Last intermediate shaft of the gearing that rolls a robot's forearm; it drives the large gear on the arm tube.

- Datum: floor of the gear case, heights measured along the shaft.
- Bearings: two 25 × 52 × 16 mm taper roller bearings, outside heights 0 and 124 mm. A shim of nominally 1 mm at the upper one sets the preload.
- Driven gear: module 3, 80 teeth, 20°, unshifted, at heights 43 to 83 mm; centre distance 145.5 mm.
- Driving wheel: 30 mm bore, pressed on with 0.05 mm of interference, 28 mm wide, at heights 91 to 119 mm, with an 8 × 7 × 18 mm key.
- Torque: 215 Nm rated, 531 Nm at peak, reversing.
- Oil bath. Teeth aren't ground after hardening; the mesh is cut with 0.15 mm of backlash, which two eccentric bushes round the bearings then set to 0.05 mm.
- 400 a year.

The centre distance leaves 17 teeth of module 3, about the fewest that a 20° hob cuts without undercut. A loose pinion would leave little metal over a keyway, so the teeth are cut into the shaft itself. They are 44 mm wide, 2 mm over the mating gear at each end.

At peak the teeth carry 531 / 0.0255 = 20.8 kN. Flank pressure is then about 1,470 MPa, and 940 MPa at rated torque. That calls for case-hardened 16MnCr5.

The wheel seat is 30 mm and runs up to a 38 mm shoulder. Torsion there is 16 × 531,000 / (π × 30³) = 100 MPa, not counting the keyway. The key has 10 mm of straight flank and stands 3 mm proud, so alone it would see 531,000 / (15 × 10 × 3) = 1,180 MPa at peak. The press fit has to carry the torque: with 165 MPa on 2,240 mm² and a friction of 0.12 it holds 665 Nm. Below the pinion the shaft is 32 mm.

The shaft is turned, keyseated, hobbed and hardened, then ground on the wheel seat and both 25 mm journals. The upper shoulder stops at 123 mm and leaves the last millimetre to the shim.

The part in CadQuery (millimetres):

```python
"""Shaft B."""

import math
import cadquery as cq

LEAD = 1  # lead-in chamfer of bores and spigots
SHIM = 1  # DIN 988, picked in steps of 0.05 to preload each pair of taper roller bearings
LAST_PLAY = 0.025


class Gear:
    def __init__(self, module, teeth, backlash):
        self.module = module
        self.teeth = teeth
        self.backlash = backlash

    @property
    def pitch(self):
        return self.module * self.teeth / 2

    @property
    def tip(self):
        return self.pitch + self.module


def polar(r, angle):
    return r * math.cos(math.radians(angle)), r * math.sin(math.radians(angle))


def toothed(gear, z):
    """The outline of a 20 degree involute gear with hobbed roots; a tooth stands on +x."""
    m, r, angle = gear.module, gear.pitch, math.radians(20)
    base, corner = r * math.cos(angle), 0.25 * m
    half = (math.pi * m / 2 - gear.backlash) / 2
    involute = lambda a: math.tan(a) - a
    depth = 1.25 * m - corner
    across = half + depth * math.tan(angle) + corner / math.cos(angle)
    root = []
    for slope in (math.pi / 2, 0.6, angle):
        slide, reach = depth / math.tan(slope), depth / math.sin(slope) + corner
        x, y = r - reach * math.sin(slope), -reach * math.cos(slope)
        root.append((math.hypot(x, y), math.degrees((across + slide) / r + math.atan2(y, x))))
    radii = ((root[-1][0] + gear.tip) / 2, gear.tip)
    flank = [root[-1], *((q, math.degrees(half / r + involute(angle) - involute(math.acos(base / q)))) for q in radii)]
    step = 360 / gear.teeth
    outline = cq.Workplane("XY", origin=(0, 0, z)).moveTo(*polar(root[0][0], -root[0][1]))
    for k in range(gear.teeth):
        spot = lambda p, side, turn=k * step: polar(p[0], turn + side * p[1])
        outline = (
            outline
            .threePointArc(spot(root[1], -1), spot(root[2], -1))
            .threePointArc(spot(flank[1], -1), spot(flank[2], -1))
            .threePointArc(spot(flank[2], 0), spot(flank[2], 1))
            .threePointArc(spot(flank[1], 1), spot(flank[0], 1))
            .threePointArc(spot(root[1], 1), spot(root[0], 1))
            .threePointArc(polar(root[0][0], (k + 0.5) * step), spot(root[0], -1, (k + 1) * step))
        )
    return outline.close()


CASE_FACE = -470
CASE_FLOOR = -402
PINION_B = Gear(3, 17, round(LAST_PLAY * 3, 3))
GEAR_COVER_CEILING = 56
SHAFT_BEARING = (25, 52, 16)
SHAFT_SPAN = CASE_FLOOR - CASE_FACE + GEAR_COVER_CEILING
WHEEL_SEAT = 30
JOURNAL = SHAFT_BEARING[0] / 2
PINION_B_FACE = (41, 85)
WHEEL_B_FACE = (91, 119)
PINION_B_MIDDLE = sum(PINION_B_FACE) / 2  # the step from 16 to 19 is hidden in the pinion
SHAFT_B = (
    (0, -15), (JOURNAL - LEAD, -15), (JOURNAL, -15 + LEAD), (JOURNAL, 0), (16, 0),
    (16, PINION_B_MIDDLE), (19, PINION_B_MIDDLE), (19, WHEEL_B_FACE[0]), (15, WHEEL_B_FACE[0]),
    (15, SHAFT_SPAN - SHIM - 0.5), (15 - 0.5, SHAFT_SPAN - SHIM), (JOURNAL, SHAFT_SPAN - SHIM),
    (JOURNAL, SHAFT_SPAN + 15 - LEAD), (JOURNAL - LEAD, SHAFT_SPAN + 15), (0, SHAFT_SPAN + 15),
)
KEY_WIDTH, KEY_LENGTH, KEY_FLOOR = 8, 18, WHEEL_SEAT / 2 - 4
key_at = WHEEL_B_FACE[0] + 5

shaft = cq.Workplane("XZ").polyline(SHAFT_B).close().revolve(360, (0, 0, 0), (0, 1, 0))
pinion = toothed(PINION_B, PINION_B_FACE[0]).extrude(PINION_B_FACE[1] - PINION_B_FACE[0])
keyway = (
    cq.Workplane("YZ", origin=(KEY_FLOOR, 0, key_at + KEY_LENGTH / 2))
    .slot2D(KEY_LENGTH, KEY_WIDTH, 90)
    .extrude(WHEEL_SEAT - KEY_FLOOR)
)

result = shaft.union(pinion).cut(keyway)
```
